People in the water will put their hands on top of our rescue drone's rotor ducts. Design the cover for one duct.

Datum: the duct's axis and the flat face of its rim.

- Rim: flat from about 223 to 228 mm radius, with its outer edge rounded off to 232 mm, which is also the room limit.
- Twelve M3 threads in the rim at 225.5 mm radius, every 30 degrees from 15 degrees.
- Rotor: 406 mm in diameter. Its screw heads reach to 21.9 mm below the rim face, near the axis. The blades stay a little lower.

A palm, taken as 250 N on a 90 mm circle anywhere, must neither reach the rotor nor leave a dent. A 12 mm test finger must not pass. All the rotor's air comes through here, and little of it near the middle, over the motor. Every gram is flown. Salt spray and sun. Four per craft, 400 a year.

Strength and free air pull against each other, so I use narrow webs in deep sheet: bending strength grows with the square of depth, while air sees only the width. The guard is a honeycomb cut by laser in 3 mm 6061-T6, in one piece with its 7 mm rim, then brushed and painted.

A concentrated 250 N asks for about 250/2π = 40 N mm per mm of plate. Webs of 1.3 mm at 10 mm pitch give 275 x 1.3 x 9/40 = 80. Sheet of 2 mm would give 36 and stay dented. Within 90 mm of the axis the webs widen to 1.6 mm, and within 55 mm to 1.9 mm, where bending is greatest and air matters least.

The largest opening is 8.7 mm, which stops the finger and leaves about three quarters of the mesh open. I estimate 9 to 10 mm of sag against the 21.9 mm available; that needs a load test. The outside diameter is 458 mm, with twelve 3.4 mm holes.

CAD program (FreeCAD, mm):

```python
"""Upper guard."""

import math
import FreeCAD as App
import Part
from FreeCAD import Vector

GUARD_T, GUARD_PITCH = 3, 10  # upper sheet
GUARD_OPENINGS = [(0, 8.1), (55, 8.4), (90, 8.7)]  # from each radius outward: the webs widen over the motor
GUARD_R, GUARD_RIM_W, GUARD_SCREWS = 229, 7, 12
GUARD_SCREW_R, GUARD_STEP = GUARD_R - GUARD_RIM_W / 2, 360 / GUARD_SCREWS
CLEAR = {2: 2.4, 2.5: 2.9, 3: 3.4, 4: 4.5, 5: 5.5, 6: 6.6}


def polar(r, angle):
    return r * math.cos(math.radians(angle)), r * math.sin(math.radians(angle))


GUARD_SPOTS = [Vector(*polar(GUARD_SCREW_R, (k + 0.5) * GUARD_STEP), 0) for k in range(GUARD_SCREWS)]


def trimmed(cell, way, reach):
    """What is left of a cell's corners within reach along a way."""
    left = []
    for a, b in zip(cell, cell[1:] + cell[:1]):
        over_a, over_b = (p[0] * way[0] + p[1] * way[1] - reach for p in (a, b))
        if over_a <= 0:
            left.append(a)
        if over_a * over_b < 0:
            left.append(tuple(p + (q - p) * over_a / (over_a - over_b) for p, q in zip(a, b)))
    return [p for p, q in zip(left, left[1:] + left[:1]) if math.dist(p, q) > 0.6]


def honeycomb(radius, pitch, openings, lands=()):
    """The mesh's openings as (centre, corners), cut off at a radius and round solid lands (x0, x1, y0, y1, margin)."""
    cells, count = [], int(radius / pitch * 1.2) + 1
    for row in range(-count, count + 1):
        for column in range(-count, count + 1):
            x, y = (column + row % 2 / 2) * pitch, row * pitch * math.sqrt(3) / 2
            opening = [size for start, size in openings if start <= math.hypot(x, y)][-1]
            limits = [((x, y), radius - math.hypot(x, y))]
            for x0, x1, y0, y1, margin in lands:
                way = (min(max(x, x0), x1) - x, min(max(y, y0), y1) - y)
                limits.append((way, math.hypot(*way) - margin))
            limits = [(way, reach) for way, reach in limits if reach < opening / 2]
            if all(reach > (-1 if len(limits) == 1 else 1.5) for _, reach in limits):
                cell = [polar(opening / math.sqrt(3), 30 + 60 * k) for k in range(6)]
                for way, reach in limits:
                    cell = trimmed(cell, [v / math.hypot(*way) for v in way], reach)
                cells.append(((x, y), cell))
    return cells


def disc(radius, centre=Vector(0, 0, 0)):
    return Part.Face(Part.Wire(Part.makeCircle(radius, centre)))


def perforated(blank, cells, thickness):
    openings = [
        Part.Face(Part.makePolygon([Vector(x + u, y + v, 0) for u, v in cell + cell[:1]])) for (x, y), cell in cells
    ]
    mesh = blank.cut(Part.makeCompound(openings))
    return mesh.Faces[0].extrude(Vector(0, 0, thickness))


def upper_guard_layout():
    blank = disc(GUARD_R).cut(Part.makeCompound([disc(CLEAR[3] / 2, spot) for spot in GUARD_SPOTS]))
    return blank.Faces[0], honeycomb(GUARD_R - GUARD_RIM_W, GUARD_PITCH, GUARD_OPENINGS)


result = perforated(*upper_guard_layout(), GUARD_T)
Part.show(result)
```
